The drone stands on two skids, and this piece links them to its belly: a left and a right leg. There are two in each aircraft, 300 a year.

Work in the plane of the legs, which leans 24° from upright. Zero is the middle, level with the belly clamps. The clamps sit at 107 mm to each side, are 10 mm wide and have round seats of 16 mm. The belly plate lies 12 mm above their axis. At the foot, a 16 mm socket on each side has its axis on the line from (±219, -270) to (±146, 0). It grips between 15 and 40 mm from the lower point.

The belly plate is 1 mm sheet and must take no bending from the legs. The worst case is a full landing at 0.5 m/s, with 131 N up on each foot in this plane, over and over. It should be light, and cheap to replace after a crash.

If both legs are one tube that runs on under the belly, their bending moments meet in the tube and the clamps only hold it up. That spares the thin plate.

The tube is 6061, 16 mm across with a 1 mm wall. The foot's 131 N acts 112 mm outside the clamp, so the moment is 14.7 N m. On a section modulus of 166 mm3 that gives 88 MPa, against a yield of about 240. Carbon would be lighter, but it would need moulded or jointed knees, which makes a crash repair dear.

Both knees turn 75° on a 36 mm centreline radius. The tube is bent in the soft T4 temper, which takes that radius, and then aged to T6. The top run stays straight for 118 mm to each side, past the clamps. Each leg ends 15.5 mm short of the socket's lower point, so about 24 mm is gripped.

The part in FreeCAD (millimetres):

```python
"""Leg hoop. A left and a right leg in one tube, whose top lies on the x axis."""

import math
import FreeCAD as App
import Part
from FreeCAD import Vector


def sin(angle):
    return math.sin(math.radians(angle))


def cos(angle):
    return math.cos(math.radians(angle))


def tan(angle):
    return math.tan(math.radians(angle))


SKID_X = 219
SKID_Z = 17
LEG_D, LEG_WALL, LEG_R, LEG_KNEE, LEG_FOOT_Y, LEG_SHORT = 16, 1, 36, (146, 125, 264), 15, 15.5
LEG_FALL = math.hypot(LEG_KNEE[2] - SKID_Z, LEG_KNEE[1] - LEG_FOOT_Y)
LEG_BEND = math.degrees(math.atan2(LEG_FALL, SKID_X - LEG_KNEE[0]))
LEG_RUN = 2 * (LEG_KNEE[0] - LEG_R * tan(LEG_BEND / 2))
LEG_DROP = math.hypot(LEG_FALL, SKID_X - LEG_KNEE[0]) - LEG_R * tan(LEG_BEND / 2) - LEG_SHORT
LEG_END = (-LEG_RUN / 2 - LEG_R * sin(LEG_BEND) - LEG_DROP * cos(LEG_BEND), -LEG_R * (1 - cos(LEG_BEND)) - LEG_DROP * sin(LEG_BEND))


def knee(side, angle):
    """The point of a knee at an angle from its top; side is -1 for left, 1 for right."""
    return Vector(side * (LEG_RUN / 2 + LEG_R * sin(angle)), 0, -LEG_R * (1 - cos(angle)))


start = Vector(LEG_END[0], 0, LEG_END[1])
end = Vector(-LEG_END[0], 0, LEG_END[1])
path = Part.Wire([
    Part.LineSegment(start, knee(-1, LEG_BEND)).toShape(),
    Part.Arc(knee(-1, LEG_BEND), knee(-1, LEG_BEND / 2), knee(-1, 0)).toShape(),
    Part.LineSegment(knee(-1, 0), knee(1, 0)).toShape(),
    Part.Arc(knee(1, 0), knee(1, LEG_BEND / 2), knee(1, LEG_BEND)).toShape(),
    Part.LineSegment(knee(1, LEG_BEND), end).toShape(),
])


def rod(radius):
    """A solid round rod along the path."""
    circle = Part.makeCircle(radius, start, Vector(cos(LEG_BEND), 0, sin(LEG_BEND)))
    return path.makePipeShell([Part.Wire([circle])], True, False)


hoop = rod(LEG_D / 2).cut(rod(LEG_D / 2 - LEG_WALL))

result = hoop
Part.show(result)
```
